Each corner of a laboratory bench's stand needs a threaded seat for a swivel castor, built into a thin-walled rail.

- Rail: 40 mm square steel tube with 1.5 mm walls, from 105 to 145 mm above the floor. Its lower wall may be pierced.
- Access: the seat's axis is 32 mm from the corner's centre line. The rail's end is an open 45° mitre until the leg is fitted, so the inside of its upper wall can be reached there.
- Castor: M12 stem, 25 mm long, screwed in from below. Its shoulder must seat 103 mm above the floor.
- Weight: 52 kg on one castor, with the wheel's contact 33 mm off the stem's axis.
- Push: 200 N along the floor, if this wheel alone meets an obstacle.
- Make 1,600 a year, four for each bench.

A 1.5 mm wall can neither hold an M12 thread nor resist a castor that tries to tilt. The seat is therefore a solid boss that spans the rail and is welded to both walls.

**Length.** From the seat at 103 mm to the underside of the upper wall at 143.5 mm is 40.5 mm. The boss stands 2 mm below the rail, which leaves a step for the weld and keeps the bead off the castor's seat.

**Thread.** M12 is tapped 28 mm deep, 3 mm more than the stem, so the shoulder seats before the stem runs out of thread. The 10.2 mm drilling stops at 32 mm.

**Diameter.** 18 mm leaves 3 mm of steel round the thread. At the lower weld the load is 507 N x 33 mm + 200 N x 105 mm = 38 N m. Over 460 mm³ that is 82 MPa, against a yield of 235 MPa.

It is S235 round bar, sawn, drilled and tapped. S235 welds readily to the rail, and the boss is powder coated with the frame, its thread plugged so that the castor's stem still screws in.

The part in CadQuery (millimetres):

```python
"""Castor boss. z = 0 is the castor's seat, 103 mm above the floor; z points up, into the rail."""

import cadquery as cq

TUBE = 40
TUBE_WALL = 1.5
STAND_Z = 105
RAIL_Z = STAND_Z + TUBE / 2
CASTOR_H = 103
CASTOR_BOSS, CASTOR_BOSS_L, CASTOR_TAP, CASTOR_DRILL = 18, RAIL_Z + TUBE / 2 - TUBE_WALL - CASTOR_H, 28, 32

boss = (
    cq.Workplane("XY")
    .circle(CASTOR_BOSS / 2)
    .extrude(CASTOR_BOSS_L)
    .faces("<Z")
    .workplane()
    .hole(12, CASTOR_TAP)
    .faces("<Z")
    .workplane()
    .hole(10.2, CASTOR_DRILL)
)

result = boss
```
